Cameras and scanners of up to 10 kg hang under the flat floor of an unmanned aircraft. This part carries them. All positions are in mm from the floor's centre, x across and y along.

1. Above: four M4 threads in the aircraft's frames at (±30, ±54), reached through the thin floor, which must not carry the load itself.
2. Below: the payload comes with four M4 screws on a 60 square, centred.
3. Four screw heads stand 1.7 out of the floor at (±19, ±42), each 5.7 across. They must stay clear and reachable.
4. Gusts and landings double the payload's weight: 196 N.
5. The floor is flat to x = ±46; an aerial limits the room to y = ±100.
6. Outdoor use in rain. As light as is sensible. Yearly need: 100.

Both hole patterns share x = ±30, so two straight bars can carry everything, and two end bars tie them together. That makes a rectangular frame of 74 x 120 mm with a 48 x 98 mm window. The window saves weight and leaves the four screw heads free.

I mill it from 6061-T6, 4.5 mm thick, which gives the payload's M4 screws a full diameter of thread. Each payload screw pulls with 49 N, 24 mm from the nearest fixing, so the bar bends with 1.18 N m. Beside the thread 9 of its 13 mm width remain: 30 mm³, or 39 MPa. That is low for this alloy, and the thread rather than strength sets the thickness. The payload's threads open onto the thin floor, and nothing in the plate stops a long screw: one that reaches more than 4.5 mm past the payload presses on the floor before it clamps. Such screws must be shortened, or packed with washers under their heads, to enter the plate by 4 to 4.5 mm. The fixing holes are 4.5 mm clearance, and all corners are rounded for the cutter.

CAD program (CadQuery, mm):

```python
"""Payload plate. z = 0 is its underside; the face at z = PAYLOAD_T lies against the floor."""

import cadquery as cq

CLEAR = {2.5: 2.9, 3: 3.4, 4: 4.5}
MID_FRAME_Y = 54
PAYLOAD_W, PAYLOAD_L, PAYLOAD_T, PAYLOAD_BAR, PAYLOAD_SCREW_X, PAYLOAD_HOLES = 74, 120, 4.5, 13, 30, 60

window = (
    cq.Workplane("XY")
    .rect(PAYLOAD_W - 2 * PAYLOAD_BAR, PAYLOAD_L - 2 * PAYLOAD_BAR + 4)
    .extrude(PAYLOAD_T)
    .edges("|Z")
    .fillet(4)
)

# Four M4 on a 60 square take the payload
plate = (
    cq.Workplane("XY")
    .rect(PAYLOAD_W, PAYLOAD_L)
    .extrude(PAYLOAD_T)
    .edges("|Z")
    .fillet(6)
    .cut(window)
)
plate = (
    plate.faces(">Z")
    .workplane(origin=(0, 0, PAYLOAD_T))
    .rarray(2 * PAYLOAD_SCREW_X, 2 * MID_FRAME_Y, 2, 2)
    .hole(CLEAR[4])
    .faces(">Z")
    .workplane(origin=(0, 0, PAYLOAD_T))
    .rarray(PAYLOAD_HOLES, PAYLOAD_HOLES, 2, 2)
    .hole(4)
)

result = plate
```
